An air cylinder of 32 mm bore drives a setting slide on a welded fixture frame. Its front end needs a mount on the frame's upright.
- Datum: the cylinder's axis, which runs level and parallel to the upright's back face, 37 mm behind it.
- The upright is mild steel tube, 60 mm square with a 2.5 mm wall.
- The cylinder's end is 47 mm square. It has four M6 threads on a 32.5 mm square and a round collar 30 mm in diameter and 16 mm long, through which the rod comes.
- Force: up to 483 N along the axis, either way, at 6 bar.
- The axis must be true to the finished frame, not to the tube as welded.
- Workshop air, painted frame.
- Four a year.

With the axis parallel to the upright's face, a plate standing square on that face takes the cylinder's end directly. It is laser-cut from 10 mm S235 and welded along one edge.

From the axis it reaches 37 mm to the upright and 28 mm the other way, and it is 56 mm high. That covers the 47 mm end with 4.5 mm to spare on its free sides.

The cylinder's collar passes through a 30.5 mm hole, with 0.25 mm of room all round. Four 6.6 mm holes take the M6 screws. The holes are drilled in the welded frame, so weld shrinkage doesn't shift the axis. But the cylinder takes its angle from the plate's face: left as welded, each degree that the weld pulls the plate would tilt the axis by 1.7 mm in 100 mm. So the face is milled in the welded frame too, in one setting with the holes, and kept free of paint. The cut is 1 mm deep and runs from the free edge to 11 mm short of the upright, 2.5 mm past the cylinder's end; at the weld the plate keeps its 10 mm. It trues a pull of up to 0.9°, which moves the far edge of the cylinder's end by 60.5 mm × tan 0.9° = 0.95 mm; a plate that is further out is straightened first. The cylinder sits 1 mm further forward for it, which the thread on its rod takes up.

The force bends the plate about its weld: 483 N × 37 mm = 18 N·m. On a section 56 × 10 mm that is 19 MPa. At the edge of the milled face, where the plate is 9 mm thick, 483 N × 26 mm = 12.6 N·m makes 17 MPa. So no gusset is needed.

The part in CadQuery (millimetres):

```python
"""Cylinder lug, drawn lying flat: the cylinder's axis is Z, the upright's back face is x = -37, and Y points up the upright."""

import cadquery as cq

CLEAR = {3: 3.4, 4: 4.5, 5: 5.5, 6: 6.6, 8: 9, 10: 11, 12: 13.5}


def grid(x, y):
    return [(-x, -y), (x, -y), (x, y), (-x, y)]


MAIN = 60
BLADE = 10
ROD_Y = 97
CYLINDER_SCREWS = grid(16.25, 16.25)
FACED, FACED_FROM = 1, -26  # the cylinder's side is milled this deep in the welded frame, from this x to the free edge

facing = cq.Workplane("XY", origin=(FACED_FROM, 0, BLADE - FACED)).box(
    MAIN, MAIN, FACED, centered=(False, True, False)
)  # it runs out past the plate's edges

result = (
    cq.Workplane("XY")
    .polyline([(MAIN - ROD_Y, -28), (28, -28), (28, 28), (MAIN - ROD_Y, 28)])
    .close()
    .extrude(BLADE)
    .cut(facing)
    .pushPoints([(0, 0)])
    .circle(30.5 / 2)
    .cutBlind(BLADE)
    .pushPoints(CYLINDER_SCREWS)
    .circle(CLEAR[6] / 2)
    .cutBlind(BLADE)
)
```
